- Closes the gear chamber of a robot's wrist from below, keeps its grease in and rain out, and supports the end of the pinion.
- Datum: the main shaft's axis on the housing's lower face; y points to the pinion.
- Housing: x ±31, y -35 to 49 mm, corners of 8 mm radius. Its four 4.5 mm through holes are at x ±20, y -27 and 40, for long M4 screws from below.
- A hub 40 mm in diameter turns on the main axis and takes a shaft seal 40 x 47 x 4.
- Pinion: axis at y 34.4, its end in a 10 x 15 x 4 ball bearing. Tooth load up to 620 N sideways.
- Below, a flange 58 mm in diameter turns with the shaft, 7 mm from the housing's face.
- For 6 robots a year.

Seven millimetres separate the housing from the turning flange, so the cover can be 6 mm thick and still run clear by 1 mm.

Both seats are bored from the inner face. The seal sits 4 mm deep against a 2 mm lip with a 43 mm opening, so it cannot be pushed out. The pinion's bearing sits in a blind 15 mm seat, also 4 mm deep, with a 13 mm relief of another half millimetre so the turning ring touches nothing. A floor of 1.5 mm remains, and the cover needs no second seal.

The tooth load presses on the 15 x 4 mm seat with about 10 MPa, which 6061 bears easily. Between the two seats 3.4 mm of wall is left.

I mill it from bar, so both seats are bored in one clamping and their 34.4 mm spacing is held. It goes on with sealant.

CAD program (build123d, mm):

```python
"""Roll cover. It shuts the gears in, on sealant, and carries the shaft's seal and the pinion's bearing. z points up, and the housing's lower face, the brief's datum, is at z = -86"""

from dataclasses import dataclass, replace
from build123d import *

UP = Vector(0, 0, 1)
DOWN = Vector(0, 0, -1)
CUT = Mode.SUBTRACT
BOTH = (-1, 1)
CLEARANCE = {2.5: 2.9, 3: 3.4, 4: 4.5, 5: 5.5, 6: 6.6, 8: 9, 10: 11}
CAP, BUTTON, SUNK, HEX, SPOKE = "ISO4762", "ISO7380", "ISO10642", "ISO4017", "spoke"
TIGHT = 0.012
LEAD_IN = 0.5


def spot(frame, point):
    return (frame * Pos(point)).position


def aim(frame, way):
    return spot(frame, way) - frame.position


@dataclass(frozen=True)
class Screws:
    """Like screws: where their heads bear, and the way that their shanks point."""

    kind: str
    size: float
    length: float
    seats: list
    way: Vector

    def at(self, frame):
        return replace(self, seats=[spot(frame, seat) for seat in self.seats], way=aim(frame, self.way))

    @property
    def name(self):
        return {CAP: "Cap screw", BUTTON: "Button screw", SUNK: "Countersunk screw", HEX: "Hexagon bolt", SPOKE: "Spoke"}[self.kind] + f" M{self.size}x{self.length}"


@dataclass(frozen=True)
class Bearing:
    code: str
    bore: float
    outside: float
    width: float
    grams: int = 0  # given for those that are not plain stock ball bearings

    @property
    def journal(self):
        return self.bore + (TIGHT if self.bore > 12 else 0.01)

    @property
    def bonded(self):
        """A journal that slides in on retaining compound, where a press would bear on a gearhead."""
        return self.bore - 0.02

    @property
    def seat(self):
        return self.outside - TIGHT


WRIST_Y = (-38, 51)
ROLL_BOTTOM = -92
ROLL_X_HALF = 31
ROLL_COVER_Z = -86
ROLL_SEAL = (40, 47, 4)
ROLL_MODULE = 0.8
ROLL_TEETH = 68
PINION_TEETH = 18
ROLL_CENTRES = ROLL_MODULE * (ROLL_TEETH + PINION_TEETH) / 2
PINION_BEARING = Bearing("6700", 10, 15, 4, 2)
ROLL_SCREWS = Screws(CAP, 4, 50, [(x * 20, y, ROLL_BOTTOM) for x in BOTH for y in (WRIST_Y[0] + 11, WRIST_Y[1] - 11)], UP)


def figure(corners):
    """A flat outline through (u, v) or (u, v, corner radius)."""
    with BuildSketch(mode=Mode.PRIVATE) as sketch:
        Polygon(*[corner[:2] for corner in corners], align=None)
        for u, v, radius in [corner for corner in corners if len(corner) > 2 and corner[2]]:
            fillet(sketch.vertices().sort_by_distance((u, v, 0))[0], radius)
    return sketch.face()


def oblong(u, v, radius=0):
    """The corners of a rectangle that spans u and v; a single number spans from minus to plus."""
    (u0, u1), (v0, v1) = [span if isinstance(span, tuple) else (-span, span) for span in (u, v)]
    return [(u0, v0, radius), (u1, v0, radius), (u1, v1, radius), (u0, v1, radius)]


def slab(outline, axis, span, mode=Mode.ADD):
    """Extrudes an outline over a span of an axis; it is drawn in (y, z), (x, z) or (x, y)."""
    low, high = sorted(span) if isinstance(span, tuple) else (-span, span)
    plane = {"x": Plane.YZ.offset(low), "y": Plane.XZ.offset(-high), "z": Plane.XY.offset(low)}[axis]
    extrude(plane * (figure(outline) if isinstance(outline, list) else outline), high - low, dir=plane.z_dir, mode=mode)


def rods(d, starts, way, length, mode=Mode.ADD):
    add([Solid.make_cylinder(d / 2, length, Plane(origin=start, z_dir=way)) for start in starts], mode=mode)


def holes(d, starts, way, depth):
    rods(d, starts, way, depth, CUT)


def cones(d, starts, way, mode=CUT):
    """Countersinks of 90 degrees."""
    add([Solid.make_cone(d / 2, 0.5, d / 2 - 0.5, Plane(origin=start, z_dir=way)) for start in starts], mode=mode)


def seat(d, start, way, depth):
    """A bore for a bearing or a pilot, with its lead-in."""
    holes(d, [start], way, depth)
    add(Solid.make_cone(d / 2 + LEAD_IN, d / 2 - LEAD_IN, 2 * LEAD_IN, Plane(origin=start, z_dir=way)), mode=CUT)


def clear(*sets, counterbore=0):
    """Clearance holes, countersunk or counterbored for the heads."""
    for screws in sets:
        holes(CLEARANCE[screws.size], screws.seats, screws.way, screws.length)
        if screws.kind == SUNK:
            cones(2.25 * screws.size, screws.seats, screws.way)
        if counterbore:
            holes(1.5 * screws.size + 2, screws.seats, -screws.way, counterbore)


ROLL_OUTLINE = oblong(ROLL_X_HALF, (WRIST_Y[0] + 3, WRIST_Y[1] - 2), 8)

_, outside, width = ROLL_SEAL
with BuildPart() as cover:
    slab(ROLL_OUTLINE, "z", (ROLL_BOTTOM, ROLL_COVER_Z))
    holes(outside - 4, [(0, 0, ROLL_BOTTOM)], UP, ROLL_COVER_Z - ROLL_BOTTOM)
    seat(outside, (0, 0, ROLL_COVER_Z), DOWN, width)
    holes(PINION_BEARING.seat, [(0, ROLL_CENTRES, ROLL_COVER_Z)], DOWN, PINION_BEARING.width)
    holes(13, [(0, ROLL_CENTRES, ROLL_COVER_Z)], DOWN, PINION_BEARING.width + 0.5)
    clear(ROLL_SCREWS)

result = cover.part
```
